A small light-receiver board sits in a pocket in the outer face of a dribbler's rocking arm. This part protects it, holds it down and grips its lead. Datum: the arm's outer face; y back from the arm's front, z up, chassis top at z 6.

- Board pocket: 1.5 mm deep, board 1 mm thick. It spans y 1–4.5 from z 12.8, and y 1–10.3 from z 20.6 to 27.9, plus 0.15 mm play.
- An M2.5 × 5 set screw at (2.75, 14.3) presses the board through a soft cushion.
- Three wires rise from the board round (8.5, 23.4) and leave backward at z 23.4 in a 2.5 mm silicone sleeve.
- Arm thread: M1.6 at (12.7, 26.1), for a screw 8 mm long.
- A fixed foot surrounds the pivot at (11, 15) with a 4.1 mm radius, widening below z 13.7. Stay clear through 7° of swing.
- The pivot bush's flange stands 0.6 mm off the arm's outer face, over y 7.5–14.5 and up to z 19.6.
- Hits from other robots. 12 a year.

With a single M1.6 screw, the cover could turn. A 0.4 mm spigot shaped like the board's pocket stops that and needs no second fastener.

It is milled from 6061-T6 plate; knocks are its only real load. At 6.8 mm thick, it has room for a cavity 5 mm deep, where the wires can bend, under a 1.8 mm outer wall. The same thickness gives the board's set screw a full thread and lets it sit below the surface.

The outline is stepped. The front part runs down to z 12.2 to reach the set screw; behind it the lower edge rises to z 20 and passes 0.9 mm above the foot's lobe and 0.4 mm above the bush's flange.

The wires leave through a groove 2.2 mm wide. It squeezes the 2.5 mm sleeve, so a tug on the lead doesn't reach the solder joints. The outer edges have a 0.3 mm chamfer, and the screw's head is sunk.

CAD program (CadQuery, mm):

```python
"""Right sensor cover. X is the brief's y, Y its z; Z runs outward from the arm's outer face."""

import cadquery as cq

SMALL, SCREW = 1.6, 2.5  # M1.6 holds the cover, M2.5 presses the board
CLEARANCE = {SMALL: 1.8}
SINK = {SMALL: 3.3}  # counterbores
LEAD = 0.3  # the outer edges' chamfer
BEAM = (2.75, 14.3)
COVER_T = 6.8
COVER_SCREW = (12.7, 26.1)
COVER_SINK = 1.8
COVER_W, COVER_R, COVER_TOP = 15.2, 2, 29.6  # height of the top edge
COVER = [(0, 12.2, 2), (5.2, 12.2, 2), (5.2, 20, 4.5), (COVER_W, 20, 3)]  # its lower edge, round the foot
BOARD = [(1, 12.8, 1), (4.5, 12.8, 1), (4.5, 20.6, 4.5), (10.3, 20.6, 1), (10.3, 27.9, 1), (1, 27.9, 1)]
BOARD_PLAY = 0.15
COVER_SPIGOT = 0.4
CAVITY = [(1.6, 19.5, 1.1), (4.6, 19.5, 1.1), (6.6, 21.2, 1.1), (9.6, 21.2, 1.1), (9.6, 27.2, 1.1), (1.6, 27.2, 1.1)]
CAVITY_DEPTH = 5
LEAD_Z = 23.4
LEAD_WAY = 2.2


def nearest(wire, point):
    return min(wire.Vertices(), key=lambda v: (v.Center() - cq.Vector(*point)).Length)


def rounded(corners):
    """A polygon from corners (x, y, radius)."""
    wire = cq.Wire.makePolygon([cq.Vector(x, y, 0) for x, y, _ in corners], close=True)
    for x, y, radius in corners:
        if radius:
            wire = wire.fillet2D(radius, [nearest(wire, (x, y, 0))])
    return cq.Workplane("XY").add(wire).toPending()


def board_pocket(play=BOARD_PLAY):
    return rounded(BOARD).offset2D(play)


def cover_outline():
    return rounded([*COVER, (COVER_W, COVER_TOP, COVER_R), (0, COVER_TOP, 0)])


def lead_way():
    """The groove from the cavity through the cover's back."""
    return cq.Workplane("XY").center(COVER_W - 3, LEAD_Z).slot2D(9 + LEAD_WAY, LEAD_WAY)


spigot = board_pocket(BOARD_PLAY / 2).extrude(-COVER_SPIGOT)
cavity = rounded(CAVITY).extrude(COVER_SPIGOT + CAVITY_DEPTH).translate((0, 0, -COVER_SPIGOT))

result = (
    cover_outline()
    .extrude(COVER_T)
    .faces(">Z")
    .chamfer(LEAD)
    .union(spigot)
    .cut(cavity)
    .cut(lead_way().extrude(LEAD_WAY, both=True))
    .copyWorkplane(cq.Workplane("XY", origin=(0, 0, COVER_T)))
    .pushPoints([COVER_SCREW])
    .cboreHole(CLEARANCE[SMALL], SINK[SMALL], COVER_SINK)
    .pushPoints([BEAM])
    .hole(SCREW)
)
```
